- Carries the pivot of a release lever on a flat aluminium shelf.
- Datum: the shelf, under the lever's middle; x runs along the pivot, y toward the air cylinder.
- The pivot is a Ø4 pin 8.5 mm up. The lever is 5 mm thick, and its hub swings within 5.1 mm of the pivot.
- Neighbours on the shelf: a latch body at x -7; the cylinder's boss, radius 15 at (0, 25); a hub, radius 19 at (35.5, -20); a spring pocket, Ø10.6 at (0, -11.2).
- Turning pins pass 18 mm above the shelf.
- The shelf can be drilled 17 mm deep where x is over 7.
- At 8 bar with the latch jammed, the pivot is pulled up with 590 N. The lever presses on the latch beside its own middle, so this pull acts at about x -2.5.
- The pivot's place must survive removal and refitting. 200 a year.

The latch body leaves 4.5 mm on one side of the lever, too little for a screw. I therefore put the whole foot on the other side: a 12 mm wide fork at the pivot, and a sole 6 mm thick that runs out to x 25. Its slanted edge passes the cylinder's boss by about 1 mm, and its rounded corner clears the hub.

Two M5 clearance holes and two Ø4 dowel holes share the sole crosswise, at x 11 and 20. The screws hold, and the dowels bring the pivot back to its place.

The slot is 5.2 mm wide and its floor lies 6 mm below the pivot, clear of the hub. That leaves a web of 2.5 mm. The pull lies off the middle, so the far cheek takes about 470 of the 590 N. If the web alone carried that, it would bend at about 230 MPa, about half the yield strength of 7075-T6. The pivot hole is Ø3.99, so the pin is pressed.

The fork is milled from solid and its holes are reamed.

The model, in build123d:

```python
"""Lever fork."""

import math
from build123d import *

M3, M4, M5, M6 = (3, 0.5), (4, 0.7), (5, 0.8), (6, 1)
CLEARANCE = {M3: 3.4, M4: 4.5, M5: 5.5, M6: 6.6}  # ISO 273 medium
SMALL_EDGE = 0.25
LIGHT_PRESS = 0.01  # small pins, whose m6 adds up to as much again
SHELF_Z = 19
DOWEL_PLAY = 0.02
PIVOT_Z = 27.5
PIVOT_D = 4
LEVER_T = 5
LEVER_HUB_R = 4.5
FORK_W, FORK_L, FORK_PLAY, FORK_FOOT_H, FORK_SLOT_Z = 12, 10, 0.2, 6, 21.5
FORK_HOLE_X = (11, 20)
FORK_HOLE_Y = (0, 7)
FORK_DOWEL_D = 4


def tan(angle):
    return math.tan(math.radians(angle))


def from_below(z=0):
    """A face that looks down, for holes drilled upward."""
    return Location((0, 0, z), (180, 0, 0))


FORK_SCREWS, FORK_DOWELS = list(zip(FORK_HOLE_X, FORK_HOLE_Y)), list(zip(FORK_HOLE_X, reversed(FORK_HOLE_Y)))


def half_section(*points):
    """The (radius, z) outline of a turned shape."""
    with BuildSketch(Plane.XZ) as section:
        with BuildLine():
            Polyline(*points, close=True)
        make_face()
    return section.sketch


def plain_hole(d, depth, edge=SMALL_EDGE, lead_angle=45):
    """A hole with a chamfered mouth, at the current locations."""
    with BuildPart(mode=Mode.PRIVATE) as cutter:
        revolve(half_section((0, 0), (d / 2 + edge, 0), (d / 2, -edge / tan(lead_angle)), (d / 2, -depth), (0, -depth)), Axis.Z)
    add(cutter.part, mode=Mode.SUBTRACT)


# Carries the lever's pivot on the housing's shelf, where two dowels locate it
(near_x, far_x), back_y, rim = FORK_HOLE_X, FORK_HOLE_Y[1], FORK_L / 2
with BuildPart() as fork:
    with BuildSketch() as sole:
        Polygon((-FORK_W / 2, -rim), (far_x + rim, -rim), (far_x + rim, back_y + rim), (near_x, back_y + rim), (-FORK_W / 2, rim), align=None)
        fillet(sole.vertices().group_by(Axis.X)[-1], rim)
    extrude(amount=PIVOT_Z + LEVER_HUB_R - SHELF_Z)
    with BuildSketch(Plane.XZ):
        with Locations((FORK_W / 2, FORK_FOOT_H)):
            Rectangle(far_x + rim, PIVOT_Z, align=(Align.MIN, Align.MIN))
        with Locations((0, FORK_SLOT_Z - SHELF_Z)):
            Rectangle(LEVER_T + FORK_PLAY, PIVOT_Z, align=(Align.CENTER, Align.MIN))
    extrude(amount=back_y + FORK_L, both=True, mode=Mode.SUBTRACT)
    with Locations(Plane((-FORK_W / 2, 0, PIVOT_Z - SHELF_Z), z_dir=(-1, 0, 0))):
        plain_hole(PIVOT_D - LIGHT_PRESS, FORK_W)
    with Locations(*FORK_SCREWS):
        Hole(CLEARANCE[M5] / 2)
    with Locations(*FORK_DOWELS), Locations(from_below()):
        plain_hole(FORK_DOWEL_D + DOWEL_PLAY, FORK_FOOT_H)

result = fork.part
```
